- Covers the upper half of a wheel sprocket and its chain on a skid-steered cart, against fingers, grass and mud.
- Datum: axle centre, and the outer face of the chassis rail (x = 0, outward positive).
- The rail's top is 100 mm above the axle, with M4 threads at x = -20: one 50 mm beyond the axle, one 190 mm toward the cart's middle.
- The chain has a radius of 83 mm round the axle and rises to 115 mm above it at the inner end. It runs anywhere from x = 5 to 52, as the hood serves a front wheel on one side and a rear wheel on the other.
- A 130 mm hub flange turns from x = 46 to 64; the tyre starts at x = 77.
- A gearbox plate ends 214 mm inward of the axle. A block bolted to a post's bracket starts 105 mm beyond it.
- A separate trough closes the lower half, up to 2 mm below the axle.
- Must come off with the hub in place. 60 a year.

The hood only keeps things out, so 1.5 mm DC01 is enough, laser-cut, folded and powder coated. One section does most of the work: a foot on the rail with two 4.5 mm holes, a riser, a roof 137 mm above the axle and an outer wall at x = 56. The roof clears the chain by 22 mm at the inner end, and the walls clear both chain lines by about 4 mm.

The outer wall stops 2 mm above the axle, with a half-round notch of 68 mm radius. That leaves 3 mm round the hub flange, which still lets it turn, and lets the hood lift away with the hub fitted. A notch of 70 mm radius would leave 5 mm, too wide for fingers: the outer chain line runs 6 mm behind the wall's outer face, where ISO 13857 asks for 10 mm. For a slot of up to 4 mm, 2 mm to the chain is enough. A flap folded down from the roof covers the far end, 94 mm beyond the axle and 11 mm clear of the chain. It is 50 mm wide, nearly all that the roof has between its bends, and foot, riser, roof and wall run to 92 mm beyond the axle, just short of the flap's own bend. That leaves upright slots of 3 mm at the outer wall and 3.8 mm at the rail, for which 2 mm is enough again. A flap of 46 mm, with the rest ending 89.5 mm beyond the axle, would let fingers in: it would leave 6.2 mm at the outer wall with the chain about 7 mm behind, where ISO 13857 asks for 20 mm. The wall's outer face stays 19 mm from the tyre.

The part in build123d (millimetres):

```python
"""Right-hand hood, drawn in its place on the cart: x runs outward from the cart's middle, z up from the ground, and the far end points to -y.

The brief's datum, the axle's centre at the rail's outer face, lies at (625, -380, 225).
"""

from build123d import *

SIDES = (-1, 1)  # right, left
X, Y, Z = Vector(1, 0, 0), Vector(0, 1, 0), Vector(0, 0, 1)
CLEAR = {3: 3.4, 4: 4.5, 5: 5.5, 6: 6.6, 8: 9, 10: 11, 12: 13.5}  # clearance holes by thread
EDGE_BREAK = 0.3  # brushed on to tube ends, and on to the open edges of sheet that is too long to tumble; blanks are cut square
RAIL, RAIL_X, RAIL_Z = (140, 40, 4), 605, 255
RAIL_OUT, RAIL_TOP = RAIL_X + RAIL[1] / 2, RAIL_Z + RAIL[0] / 2
CROSS_TOP = RAIL_Z - RAIL[0] / 2
TYRE_D = 450
AXLE_Y, AXLE_Z = 380, TYRE_D / 2
PORTAL_Y = 158
PORTAL_T = 12
GEAR_PLATE_Y = PORTAL_Y + PORTAL_T / 2 + 2
GUARD_T, GUARD_Y, GUARD_OUT, GUARD_FLAP = 1.5, 474, 681, 50  # chain guards; the flap just fits between the roof's bends
HOOD_Z = 362
GUARD_HUB = 136  # 3 round the hub flange keeps fingers out
HOOD_SCREWS = (190, 430)


def hole(at, along, d, depth):
    with Locations(Plane(at, z_dir=along)):
        Cylinder(d / 2, depth, align=(Align.CENTER, Align.CENTER, Align.MIN), mode=Mode.SUBTRACT)


def outline(points, radius=0):
    with BuildSketch() as shape:
        with BuildLine():
            Polyline(*points, close=True)
        make_face()
        if radius:
            fillet(shape.vertices(), radius)
    return shape.sketch


def beside(points, distance):
    """The open polyline that runs at this distance to the left of the given one."""
    points = [Vector(*p) for p in points]
    normals = [Z.cross(b - a).normalized() for a, b in zip(points, points[1:])]
    return [p + (m + n) * (distance / (1 + m.dot(n))) for p, m, n in zip(points, [normals[0], *normals], [*normals, normals[-1]])]


def folded(points, t, radius):
    """The section of a bent sheet: one face follows the points, the metal lies to their left."""
    right, left = beside(points, 0), beside(points, t)
    with BuildSketch() as section:
        add(outline([*right, *left[::-1]]))
        for k in range(1, len(points) - 1):
            turns_left = (right[k] - right[k - 1]).cross(right[k + 1] - right[k]).Z > 0
            for corner, inner in ((left[k], turns_left), (right[k], not turns_left)):
                fillet(section.vertices().sort_by_distance(corner)[0], radius if inner else radius + t)
    return section.sketch


def break_edges(sheet, t, edge, free=lambda e: True, holes=False):
    """Chamfers the free edges of a sheet's outline and windows, and of its round holes if asked, on both its faces."""
    if edge:
        rim = sheet.faces().filter_by(lambda f: 2 * f.area < t * sum(e.length for e in f.edges()))
        cut = rim.edges()
        chamfer([e for f in sheet.faces() - rim for e in f.edges() if e in cut and free(e) and (holes or not e.is_closed)], edge)


GUARD_IN, GUARD_END = RAIL_OUT + GUARD_T, GUARD_Y - GUARD_T - 0.5  # it ends 0.5 short of the flap's bend, to keep the slots beside the flap under 4
HOOD = [(RAIL_X - 10, RAIL_TOP), (GUARD_IN, RAIL_TOP), (GUARD_IN, HOOD_Z), (GUARD_OUT, HOOD_Z), (GUARD_OUT, AXLE_Z + 2)]


def guard_run(section, start, end, screws):
    extrude(Plane.XZ.offset(-start) * folded(section, GUARD_T, GUARD_T), amount=end - start, dir=Y)
    for y in screws:
        hole((RAIL_X, y, CROSS_TOP - GUARD_T), Z, CLEAR[4], RAIL[0] + 2 * GUARD_T)
    for s in SIDES:
        hole((GUARD_OUT, s * AXLE_Y, AXLE_Z), X, GUARD_HUB, GUARD_T)


def guard_flap(path):
    extrude(Plane.YZ.offset((GUARD_IN + GUARD_OUT) / 2) * folded(path, GUARD_T, GUARD_T), amount=GUARD_FLAP / 2, both=True)


edge = EDGE_BREAK
end = -1
edge = edge

with BuildPart() as guard:
    guard_run(HOOD, GEAR_PLATE_Y + 1, GUARD_END, HOOD_SCREWS)
    guard_flap([(GUARD_END, HOOD_Z), (GUARD_Y, HOOD_Z), (GUARD_Y, AXLE_Z + 2)])
    break_edges(guard, GUARD_T, edge)
    if end < 0:
        mirror(about=Plane.XZ, mode=Mode.REPLACE)

result = guard.part
```
